Design the dust box of a robot vacuum, without its lid. The owner lifts it straight up out of a well and should see how full it is. It must hold 0.25 l of dust ahead of the filters.

Datum: the middle of its underside; x along its length, z up. The well allows x = -65 to 70, y = ±29 and 60 mm of height. Its rim is cut back to y = -32 above the inlet and to y = 33 above the emptying port, so that their seals can pass.

Three ducts meet it, each sealed by a bonded 3 mm foam frame. Their seats lean outward 6° toward the top:

- Inlet, 54 × 14 mm: x = 13, z = 19.5, seat at y = -28.9.
- Emptying port, 26 × 14 mm: x = 12, z = 46.5, seat at y = 29.2.
- Fan outlet, 31 × 17 mm: y = 4.5, z = 18, seat at x = 67.9.

Filters 46.2 × 53.9 mm and 13 mm thick in all slide in from above, before the outlet. The lid's two hooks catch 14 mm below the rim at x = -28. Allow 20 kPa of suction. We need 60,000 a year.

Clear ABS shows the contents and moulds in one piece, 128 × 50 mm at the floor and 59.5 mm high. The walls lean out 0.6°, which frees the core. Ahead of the filters that leaves about 0.28 l under the lid.

The long wall is 1.8 mm thick. At 20 kPa, held on all four sides once the lid is on, it sees about 0.6 × 0.02 × 57.7² / 1.8² = 12 MPa, well within ABS.

Each opening has a raised land that leans 6° like its seat. The gaskets stay clear while the box drops, then close together at the end and squeeze from 3 to 2.1 mm. A slide in the mould forms each window with its land. The outlet's land reaches on to the box's rounded corner, so the lands start 1.5 mm inside the wall's outer face. From only 0.5 mm inside, the outlet's would overhang the corner by about 0.7 mm, and leave a groove 0.6 mm wide behind it that the slide can't form.

Two pairs of rails leave a slot for the filters that narrows from 14.2 mm at the top to 13.3 mm at the floor. On each long side a lug 9 mm wide stands 1.2 mm proud, for the lid's hooks.

CAD program (CadQuery, mm):

```python
"""Bin, drawn in the robot's coordinates: the brief's datum lies at x = -12, y = 78, z = 12.5."""

import math
import cadquery as cq

DEEP = 0.6  # degrees, on deep walls
WALL = 2.5
BELLY_Z = 10
FLOOR_Z = BELLY_Z + WALL
THROAT_X = (-26, 28)
THROAT_Z = (25, 39)
BIN_X, BIN_Y, BIN_TOP, BIN_WALL, FILTER_X = (-76, 52), (53, 103), 72, 1.8, 37.5
GRIP_AT = (-40, sum(BIN_Y) / 2)
BIN_LUG = 14
OUTLET_Y, OUTLET_Z = (67, 98), (22, 39)
PORT_Z, PORT_W, PORT_H = 59, 26, 14
LAND = 1.6
LAND_LEAN = 6
SEALS = {"front": ((sum(THROAT_X) / 2, sum(THROAT_Z) / 2), (THROAT_X[1] - THROAT_X[0], THROAT_Z[1] - THROAT_Z[0], 3)),
         "end": ((sum(OUTLET_Y) / 2, sum(OUTLET_Z) / 2), (OUTLET_Y[1] - OUTLET_Y[0], OUTLET_Z[1] - OUTLET_Z[0], 4)),
         "rear": ((0, PORT_Z), (PORT_W + 4, PORT_H + 5.4, 4))}


def rounded(w, h, r):
    return cq.Sketch().rect(w, h).vertices().fillet(r)


def bin_outline(z, inset=0):
    """The outline of the bin's floor, placed at height z; the bin widens upward."""
    w, h = BIN_X[1] - BIN_X[0] - 2 * inset, BIN_Y[1] - BIN_Y[0] - 2 * inset
    return cq.Workplane("XY", origin=(sum(BIN_X) / 2, sum(BIN_Y) / 2, z)).placeSketch(rounded(w, h, 4 - inset))


def bin_lean(z):
    return (z - FLOOR_Z) * math.tan(math.radians(DEEP))


def on_bin(face, depth=0):
    """Upright at the middle of an opening, with z pointing out of the bin."""
    u, z = SEALS[face][0]
    plane = {"front": cq.Plane((u, BIN_Y[0], z), (1, 0, 0), (0, -1, 0)),
             "rear": cq.Plane((u, BIN_Y[1], z), (-1, 0, 0), (0, 1, 0)),
             "end": cq.Plane((BIN_X[1], u, z), (0, 1, 0), (1, 0, 0))}[face]
    return cq.Workplane(plane).workplane(offset=depth)


def bin_window(face, w, h):
    return on_bin(face, -2.4).placeSketch(rounded(w, h, 2)).extrude(32.4)


def bin_land(face):
    """Starts deep enough in the wall for the outlet's land to meet the bin's rounded corner."""
    (_, z), (w, h, width) = SEALS[face]
    outer = on_bin(face, -1.5).placeSketch(rounded(w + 2 * width, h + 2 * width, 2 + width)).extrude(6.5)
    opening = on_bin(face, -3).placeSketch(rounded(w, h, 2)).extrude(10)
    slab = (
        on_bin(face, bin_lean(z) + LAND)
        .transformed(rotate=(LAND_LEAN, 0, 0))
        .rect(w + 2 * width + 10, 80)
        .extrude(-8)
    )
    below_top = cq.Workplane("XY").box(400, 400, BIN_TOP, centered=(True, True, False))
    return outer.cut(opening).intersect(slab).intersect(below_top)


def make_bin():
    body = bin_outline(FLOOR_Z).extrude(BIN_TOP - FLOOR_Z, taper=-DEEP)

    # lugs for the lid's hooks
    lugs = (
        cq.Workplane("XY", origin=(*GRIP_AT, BIN_TOP))
        .rect(9, BIN_Y[1] - BIN_Y[0] + 2 * bin_lean(BIN_TOP) + 2.4)
        .extrude(-BIN_LUG, taper=DEEP)
    )
    body = body.union(lugs)
    for face in SEALS:
        body = body.union(bin_land(face))

    cavity = bin_outline(FLOOR_Z + BIN_WALL, BIN_WALL).extrude(BIN_TOP + 1 - FLOOR_Z - BIN_WALL, taper=-DEEP)
    body = body.cut(cavity)

    # Rails for the filters, narrowing upward and rooted in the walls
    rail_z, rail_top = FLOOR_Z + 1, BIN_TOP - 6
    spread = 2 * (rail_top - rail_z) * math.tan(math.radians(0.5))
    rail_y = (BIN_Y[0] + 2.4, BIN_Y[1] - 2.4)
    rails = (
        cq.Workplane("XY", origin=(0, 0, rail_z))
        .pushPoints([(FILTER_X - 4.2, y) for y in rail_y])
        .rect(1.2 + spread, 3 + spread)
        .pushPoints([(FILTER_X + 12.6, y) for y in rail_y])
        .rect(4 + spread, 3 + spread)
        .extrude(rail_top - rail_z, taper=0.5)
    )
    body = body.union(rails.intersect(bin_outline(FLOOR_Z, 1).extrude(BIN_TOP - FLOOR_Z)))

    # Inlet, emptying port and outlet
    body = body.cut(bin_window("front", THROAT_X[1] - THROAT_X[0], THROAT_Z[1] - THROAT_Z[0]))
    body = body.cut(bin_window("rear", PORT_W, PORT_H))
    return body.cut(bin_window("end", OUTLET_Y[1] - OUTLET_Y[0], OUTLET_Z[1] - OUTLET_Z[0]))


result = make_bin()
```
